Design a dust cap for the exhaust port of a vacuum pump, to be fitted at our works and thrown away or kept by the customer. We build 600 pumps a year with one port each.

The port ends in a KF 25 flange: 40 mm across, with a rim 3 mm thick, behind which the back slopes away at 15° to a 28 mm tube. There is 15 mm free between the rim and the pump's body. The front face, our datum, has a recess 26.2 mm wide and 2.5 mm deep where a centring ring will sit. Keep the cap off that area.

It has to stay on in transport, yet a gloved hand must get it off with no more than about 50 N, pulling straight out. It sees no vacuum and no heat.

A flange only 40 mm across gives gloved fingers little to hold, so this cap has its own handle: a round tip 8.4 mm thick that ends 21 mm in front of the flange.

The cap is moulded in LDPE, which stretches over the rim and off the mould core. The tip is hollow. Solid, it would be over five times as thick as the 1.5 mm wall elsewhere, and would cool slowly and sink. The roof between tip and skirt is a shallow cone. It passes about 3 mm above the edge of the recess, so nothing touches the place of the centring ring.

The skirt reaches 6 mm back from the front face. Behind the 3 mm rim a bead narrows it to 39.8 mm, a stretch of 0.1 / 19.9 = 0.5% on the way over. The pull needed is estimated at 30 to 45 N and is still to be tested. Rounded corners join tip, cone and skirt.

CAD program (OpenSCAD, mm):

```openscad
// Outlet cap. A shallow cone with a hollow pull tip; a bead snaps behind the flange.

$fn = 192;

cap_wall = 1.5;
cap_bead = 0.1;
kf_r = 20;
kf_rim = 3;

outer = kf_r + cap_wall;
tip_r = 4.2;
tip_bore_r = 2.7;
tip_z = 17;

function unit(v) = v / norm(v);

// Points on an arc about c, from angle a0 through sweep
function arc(c, r, a0, sweep, steps = 24) =
    [for (i = [0:steps]) c + r * [cos(a0 + sweep * i / steps), sin(a0 + sweep * i / steps)]];

// Arc that rounds corner p between its neighbours a and b
function fillet(a, p, b, r) =
    let (
        u = unit(a - p),
        v = unit(b - p),
        half = acos(u * v) / 2,
        c = p + unit(u + v) * r / sin(half),
        start = p + u * r / tan(half) - c,
        turn = sign(u[1] * v[0] - u[0] * v[1])
    )
    arc(c, r, atan2(start[1], start[0]), turn * (180 - 2 * half));

module section() {
    bore_top = [tip_bore_r, tip_z];
    bore_foot = [3.2, 5];
    inner_rim = [kf_r, 1.5];
    inner_wall = [kf_r + 0.05, -kf_rim];
    outer_foot = [outer + 0.3, -6];
    outer_rim = [outer + 0.1, 2.7];
    tip_foot = [4.7, 6.2];
    tip_top = [tip_r, tip_z];

    polygon(concat(
        fillet(bore_top, bore_foot, inner_rim, 3.5),
        fillet(bore_foot, inner_rim, inner_wall, 2),
        [
            inner_wall,
            [kf_r - cap_bead, -kf_rim - 0.8],
            [kf_r + 0.4, -6],
            outer_foot
        ],
        fillet(outer_foot, outer_rim, tip_foot, 3.5),
        fillet(outer_rim, tip_foot, tip_top, 2),
        arc([0, tip_z], tip_r, 0, 90, 48),
        arc([0, tip_z], tip_bore_r, 90, -90, 48)
    ));
}

module cap() {
    rotate_extrude() section();
}

cap();
```
